One frame design serves two vertical screw drives in an autosampler, for needle and syringe: 400 a year. Datum: the working axis at the slider's top when raised; x rearwards, z up.

- Slider: 24 mm high, 60 mm stroke, reaching back to x 49.5. Four 5 mm holes through it clear the heads of the motor's screws, which go in from below. The frame stops it at both ends.
- Two 6 mm guide rods, tapped M3 at both ends, at x 14, y ±9.
- NEMA 11 motor above, shaft at x 34: 22 mm pilot, M2.5 on a 23 mm square.
- M5 sensor looking down at x 14, y 0.
- Mounting face at x 56: 3 mm dowels at y 10, z -9 and -33, whose distance may scatter by some tenths; M3 screws from behind at y 0, same heights.

Keep 8 mm round the working axis free. The screw thrusts with 74 N: 38 N from the needle, 36 N friction. Our brake can't fold a U deeper than it is wide. Dry, indoors.

Motor, rods and mounting face need three walls, which one folded U provides. It is laser-cut from 2 mm galvanised sheet. At 47 mm deep and 88 mm high outside, the brake can fold it.

The inside height is 60 + 24 = 84 mm, so the two flanges are the slider's end stops. They end at x 9, 1 mm clear of the space round the working axis.

The thrust bends the upper flange at its root: 74 x 20/(32 x 2²/6) = 69 MPa, which mild steel bears. The width of 32 mm leaves 4.7 mm of sheet on each side of the motor's 22.5 mm pilot hole.

The upper dowel enters a 3.02 mm hole and places the frame. The lower one enters an upright slot, 4 x 3.02 mm, and only keeps it from turning, so the dowels' distance may vary by almost 0.5 mm either way. Hole and slot are finished in one set-up.

Two 4.2 mm holes take clinch nuts, because the screws come from behind.

The part in build123d (millimetres):

```python
"""Drive frame."""

from build123d import *

UP = (0, 0, 1)
FRONT = (-1, 0, 0)
REAR = (1, 0, 0)
T, THICK = 1.5, 2  # THICK is the frame's sheet and its inside bend radius; T is only the default of fold()
M3_HOLE = 3.4
CLINCH_HOLE = 4.2
NEMA11 = 23
PILOT_HOLE = 22.5
DOWEL_D = 3
DOWEL_Y = 10
STROKE = 60
SLIDER_H = 24
LIFT_ROD_X, LIFT_ROD_Y, LIFT_SCREW_X, FRAME_NOSE, FRAME_BACK, FRAME_HALF = 14, 9, 34, 9, 56, 16
FRAME_NUT_Z, FRAME_H, DOWEL_FIT, DOWEL_SLOT = (-9, -33), STROKE + SLIDER_H, DOWEL_D + 0.02, 4


def at(x, y, z, way):
    return Location(Plane((x, y, z), z_dir=way))


def behind(places, grip):
    """The places, set back by the grip along their own axes and turned to face the other way."""
    return [place * Pos(0, 0, -grip) * Rot(180, 0, 0) for place in places]


def square(pitch):
    return [Pos(x, y) for x in (-pitch / 2, pitch / 2) for y in (-pitch / 2, pitch / 2)]


DOWELS = [at(FRAME_BACK, DOWEL_Y, z, FRONT) for z in FRAME_NUT_Z]
LIFT_RODS = [Pos(LIFT_ROD_X, y) for y in (-LIFT_ROD_Y, LIFT_ROD_Y)]


def fold(plane, corners, start, end, t=T, r=None):
    """A folded strip whose outside runs anticlockwise through the corners."""
    outside = [Vector(corner) for corner in corners]
    normals = [Vector(UP).cross(b - a).normalized() for a, b in zip(outside, outside[1:])]
    inside = [corner + t * (a + b) for corner, a, b in zip(outside, [Vector(), *normals], [*normals, Vector()])]
    with BuildPart() as strip:
        with BuildSketch(plane.offset(start)) as side:
            Polygon(*outside, *inside[::-1], align=None)
            for bends, radius in ((outside[1:-1], (r or t) + t), (inside[1:-1], r or t)):
                fillet([side.vertices().sort_by_distance(bend)[0] for bend in bends], radius)
        extrude(amount=end - start, dir=plane.z_dir)
    return strip.part


def drills(places, d, depth=6):
    return [place * Pos(0, 0, -depth) * Solid.make_cylinder(d / 2, depth) for place in places]


def dowel_slot():
    with BuildSketch(Plane(DOWELS[1].position, x_dir=UP, z_dir=REAR)) as slot:
        SlotOverall(DOWEL_SLOT, DOWEL_FIT)
    return slot.sketch.face()


low = -FRAME_H - THICK
top = Pos(0, 0, THICK)
with BuildPart() as frame:
    add(fold(Plane.XZ, [(FRAME_NOSE, low), (FRAME_BACK, low), (FRAME_BACK, THICK), (FRAME_NOSE, THICK)], -FRAME_HALF, FRAME_HALF, THICK))
    add(drills([top * rod for rod in LIFT_RODS], M3_HOLE, THICK - low) + drills([top * Pos(LIFT_ROD_X, 0)], 5), mode=Mode.SUBTRACT)
    motor = top * Pos(LIFT_SCREW_X, 0)
    add(drills([motor], PILOT_HOLE) + drills([motor * corner for corner in square(NEMA11)], 2.8), mode=Mode.SUBTRACT)
    add(drills([at(FRAME_BACK, 0, z, REAR) for z in FRAME_NUT_Z], CLINCH_HOLE) + drills(behind(DOWELS[:1], 0), DOWEL_FIT), mode=Mode.SUBTRACT)
    extrude(dowel_slot(), -THICK, mode=Mode.SUBTRACT)

result = frame.part
```
